For the cable door of an outdoor switch we need 4,000 sealing rings a year that keep out water jets, survive years of opening and hardly push on the thin plastic door. The ring lives in the door's groove, about 4 mm wide at its floor, and meets a rim whose crest is 0.8 wide and stops 1.95 from that floor when the door is shut. The crest lies 1.4 to 2.2 mm outside an opening with corners at x = ±58, y = 43.5; ±75, 58.5; ±75.5, 118; and ±68.5, 129, and the groove's floor follows the door, bowed over its height and falling away at both sides.

A door held only at its corners bows when its seal pushes, and a bowed door leaks. I therefore use extra-soft closed-cell EPDM sponge, about 15 kPa. Even over its full 4 mm width and 450 mm length that is under 30 N, and the narrow crest loads only part of it.

The ring is 3.1 thick. With 1.95 left at the stop it is squeezed 1.15, or 37%. This is near the top of the useful range for sponge, on purpose, since the middle of the long runs will lose some of it.

It is 4 wide, so it fills the groove's floor and covers the crest with 0.9 to spare outside. An adhesive back holds it when the door swings. It is moulded to the door's curve, because a flat ring would pull away at the sloping sides.

The model, in CadQuery:

```python
"""Door gasket."""

from math import atan, sin, tan
import cadquery as cq

WIDTH = 196.5
FRONT = 36
WALL = 2.5
WIDEST_AT, SIDE_BOW, CROWN_AT, FRONT_BOW = 255, 2050, 205, 3600  # heights and radii of the two bows
CHAMFER, CHAMFER_SLOPE, SIDE_LEAN, SIDE_R = 24.5, 0.7, 0.11, 6
FRONT_RADII = [(-30, 42), (155, 19), (340, 6)]  # height, radius of the front corners
PART_Z, PART_LEAN, PART_RISE, BACK_FLAT = -12, 0.03, 0.17, 59  # where shell and chassis meet
OPENING = [(58, 43.5), (75, 58.5), (75.5, 118), (68.5, 129)]
RIM = 2.2
RIB_FOOT = 14
DOOR_GASKET = (4, 3.1)


def half_width(y):
    return WIDTH / 2 - (y - WIDEST_AT) ** 2 / (2 * SIDE_BOW)


def front(y):
    return FRONT - (y - CROWN_AT) ** 2 / (2 * FRONT_BOW)


def parting(x, y):
    return PART_Z + PART_LEAN * y + PART_RISE * max(abs(x) - BACK_FLAT, 0)


def side(y, z):
    return half_width(y) - SIDE_LEAN * (z - parting(half_width(y), y))


def both(points):
    """A right half and its mirror image, as one outline."""
    return [*points, *[(-x, y) for x, y in reversed(points)]]


def prism(outline, z0, z1, grow, r):
    """An outline from z0 to z1, rounded by r and then grown."""
    return (
        cq.Workplane("XY", origin=(0, 0, z0))
        .polyline(outline)
        .close()
        .offset2D(grow, "intersection")
        .extrude(z1 - z0)
        .edges("|Z")
        .fillet(r + grow)
    )


def face_section(y, drop, inset, layer=0):
    """Flat front, chamfer and leaning side at height y."""
    kink, top = half_width(y) - CHAMFER - layer * tan(atan(CHAMFER_SLOPE) / 2), front(y) - drop - layer
    run = (side(y, top) - inset - kink) / (1 - SIDE_LEAN * CHAMFER_SLOPE)
    return [(kink + run, top - CHAMFER_SLOPE * run), (kink, top)]


def rounded(before, corner, after, r):
    """Start, middle and end of the arc that rounds a corner."""
    p = cq.Vector(*corner)
    u, v = (cq.Vector(*before) - p).normalized(), (cq.Vector(*after) - p).normalized()
    half = u.getAngle(v) / 2
    reach = r / tan(half)
    middle = p + (u + v).normalized() * (r / sin(half) - r)
    return [(q.x, q.y) for q in (p + u * reach, middle, p + v * reach)]


def body(drop=0, inset=0, layer=0):
    """The bowed form of shell and door, with its front set back by drop and its sides by inset, less an even layer off front and chamfers."""
    sections = []
    for y, r in FRONT_RADII:
        foot = (side(y, -60) - inset, -60)
        shoulder, corner = face_section(y, drop, inset, layer)
        p = both(
            [
                foot,
                *rounded(foot, shoulder, corner, SIDE_R - min(inset, 3)),
                *rounded(shoulder, corner, (-corner[0], corner[1]), r),
            ]
        )
        section = (
            cq.Workplane("XZ", origin=(0, y, 0))
            .moveTo(*p[0])
            .lineTo(*p[1])
            .threePointArc(p[2], p[3])
            .lineTo(*p[4])
            .threePointArc(p[5], p[6])
            .lineTo(*p[7])
            .threePointArc(p[8], p[9])
            .lineTo(*p[10])
            .threePointArc(p[11], p[12])
            .lineTo(*p[13])
            .close()
        )
        sections.append(section.val())
    return cq.Workplane(obj=cq.Solid.makeLoft(sections))


def band(outline, inner, outer, z0=-40, z1=40):
    """A wall that follows an outline."""
    return prism(outline, z0, z1, outer, 5).cut(prism(outline, z0, z1, inner, 5))


result = (
    band(both(OPENING), (RIM - DOOR_GASKET[0]) / 2, (RIM + DOOR_GASKET[0]) / 2, RIB_FOOT, 40)
    .intersect(body(WALL, WALL))
    .cut(body(WALL, WALL, DOOR_GASKET[1]))
)
```
